A hinged cover shuts the dust chamber of a floor robot's bin, and this seal keeps air from leaking in over the rim while the blower sucks. From the chamber's centre, the opening reaches 36 mm to each side, where a broad flat surface follows, and 39.7 mm to front and rear, where the walls are only 1.8 mm thick. The shut cover lies 1.4 mm above the rim, has ribs that hang down as far out as 35.6 mm at each side, and ends 41.8 mm ahead of the centre; one light latch at the front and two pins at the rear hold it. The yearly need is 100,000.

One small latch holds the front, so the seal must close at a low force. Soft EPDM foam, 2 mm thick, is squeezed to 1.4 mm, or by 30%, where it presses with 10 kPa. It bears on about 790 mm² of rim, which makes 8 N, shared between latch and hinge.

I cut it as a frame with a 72 × 77 mm opening and a web of 3.2 mm. At the sides the whole web lies on the flat, just outside the cover's ribs, which help to place it. At front and rear it is wider than the 1.8 mm walls and overlaps them inward by 1.2 mm, so a small error in sticking it on doesn't open a leak. Its outer edge, 41.7 mm from the centre, stays on the cover.

Self-adhesive sheet and a steel-rule die suit a plain frame. It is stuck to the cover, where it lifts clear as the dust is tipped out.

The part in CadQuery (millimetres):

```python
"""Cover gasket."""

import cadquery as cq

BIN_Y0 = -31
BIN_Y1 = 53
DUST_X = 36
THIN_FOAM = 2


def rounded_plate(w, h, r, thickness):
    return cq.Workplane("XY").rect(w, h).extrude(thickness).edges("|Z").fillet(r)


def frame(w, h, web, r, thickness):
    outer = rounded_plate(w + 2 * web, h + 2 * web, r + web, thickness)
    return outer.cut(rounded_plate(w, h, r, thickness))


thickness = THIN_FOAM

result = frame(2 * DUST_X, BIN_Y1 - BIN_Y0 - 7, 3.2, 1, thickness)
```
